Beside the lock of a louvred outdoor gate, a solid-faced filler must keep a wire pushed straight in from reaching the release lever behind the leaf. Measured from the gate's middle and from the floor, the lever turns about a point at 60 mm, 1130 mm up, and when locked it points level away from the middle, its tip at 210 mm; the lock's stile ends at 93 mm, and two cross rails leave a gap from 1000 to 1155 mm up. The leaf is 40 mm deep, three louvre blades must end against the filler's far side, and 120 are needed a year.

The filler needs a closed front and a flat side for the blades' ends. A short length of rectangular steel tube has both, so one saw cut replaces a folded and welded box.

- The tube is 150 x 40 x 2.5 mm. Its 40 mm depth equals the leaf's, which keeps front and back flush with the rails.
- It stands upright and is sawn to 155 mm, the gap between the rails. They close its open ends and are welded to it.
- From the stile's edge at 93 mm it reaches to 243 mm, which is 33 mm past the lever's tip. A narrower 100 mm tube would end at 193 mm and leave the tip exposed.
- The piece is small enough to tumble, which takes the burrs off before it is welded in. It is then painted with the leaf.

The model, in CadQuery:

```python
"""Gate lock block, upright as fitted.

The origin is the middle of its lower end, 168 mm from the gate's middle and 1000 mm above the floor.
"""

import cadquery as cq

LEAF_T = 40
LEAF_WALL = 2.5
MIDDLE_RAIL_H = 80
MIDDLE_RAIL_Z = (960, 1195)
LOCK_BLOCK_W = 150
LOCK_BLOCK_H = MIDDLE_RAIL_Z[1] - MIDDLE_RAIL_Z[0] - MIDDLE_RAIL_H


def box_tube(width, depth, length, wall):
    """Rectangular tube along Z from 0."""
    outer = (
        cq.Workplane("XY")
        .rect(width, depth)
        .extrude(length)
        .edges("|Z")
        .fillet(1.5 * wall)
    )
    inner = (
        cq.Workplane("XY")
        .rect(width - 2 * wall, depth - 2 * wall)
        .extrude(length)
        .edges("|Z")
        .fillet(0.5 * wall)
    )
    return outer.cut(inner)


width = LOCK_BLOCK_W
length = LOCK_BLOCK_H

result = box_tube(width, LEAF_T, length, LEAF_WALL)
```
